- Last layer of insulation between a battery's circuit board and the crowns of two cells below it.
- Datum: x from the board's lead end, y rearward from the cells' axis.
- Above: a flat plastic sheet, 132 mm long, y = -6.2 to 4 mm, 1.5 mm thick. It is open round x = 3.2 to 18.2 mm, where soldered wire ends hang down 0.8 mm.
- Below: thinly sleeved cans, 18.4 mm in diameter.
- A metal tap 2.5 mm wide rises past the front edge at x = 67.35 mm, reaching back to y = -5.8 mm.
- Height available: 0.3 mm.
- A 50 N push passes through to the cells.
- Needed: 300,000 a year.

Sharp wire ends hang over cans that have only a thin sleeve, so this sheet must resist piercing in very little height. Fish paper, 0.25 mm thick, does that and carries the 50 N in plain compression.

It follows the sheet above, 132 x 10.2 mm, but stays whole beneath the wire ends. These stop 1.5 - 0.8 = 0.7 mm above it, and a tail left too long meets paper before it meets a can.

The only cut is a notch 4 mm wide for the tap, running back to y = -4.6 mm, which is 1.2 mm behind the metal. Corners are rounded to 0.6 mm. The paper is adhesive-backed, so it goes on with the board, and a steel-rule die cuts it.

The part in FreeCAD (millimetres):

```python
"""Cell barrier. Fish paper on the cells' crown, unbroken under the wires' ends

The board's lead end, the brief's datum for x, is at x = 6.3 here; y is as in the brief.
"""

import FreeCAD as App
import Part
from FreeCAD import Vector

CELL_L = 65
CELL_START = 5.8
CELL_GAP = 3
CELL_X = (CELL_START, CELL_START + CELL_L + CELL_GAP)
RING_T = 0.25
STRIP_T = 0.3
STRIP_W = 12
STRIP_Y = -2.3
TAP_W = 2.5
TAP_Y = STRIP_Y - (STRIP_W - TAP_W) / 2
BOARD_W = 17.6
INSULATOR_Y = (-6.2, 4)
INSULATOR_NOTCH = 4
BARRIER_T = RING_T
BOARD_X = (CELL_X[0] + 0.5, CELL_X[1] + CELL_L - 0.5)
TAP_NOTCH = (CELL_X[1] - STRIP_T / 2, TAP_Y + TAP_W / 2 + 0.7, 1.6)  # x, y of its end, width
TAP_CUT = (TAP_NOTCH[0], TAP_NOTCH[1] + 0.5, INSULATOR_NOTCH)
LABEL_R = 0.6


def under_board(thickness, *cuts):
    sheet = Part.makeBox(
        BOARD_X[1] - BOARD_X[0],
        INSULATOR_Y[1] - INSULATOR_Y[0],
        thickness,
        Vector(BOARD_X[0], INSULATOR_Y[0], 0),
    )
    for x, y, width in cuts:
        notch = Part.makeBox(width, BOARD_W, thickness, Vector(x - width / 2, y - BOARD_W, 0))
        sheet = sheet.cut(notch)
    upright = [e for e in sheet.Edges if e.BoundBox.ZLength > thickness / 2]
    return sheet.makeFillet(LABEL_R, upright)


result = under_board(BARRIER_T, TAP_CUT)
Part.show(result)
```
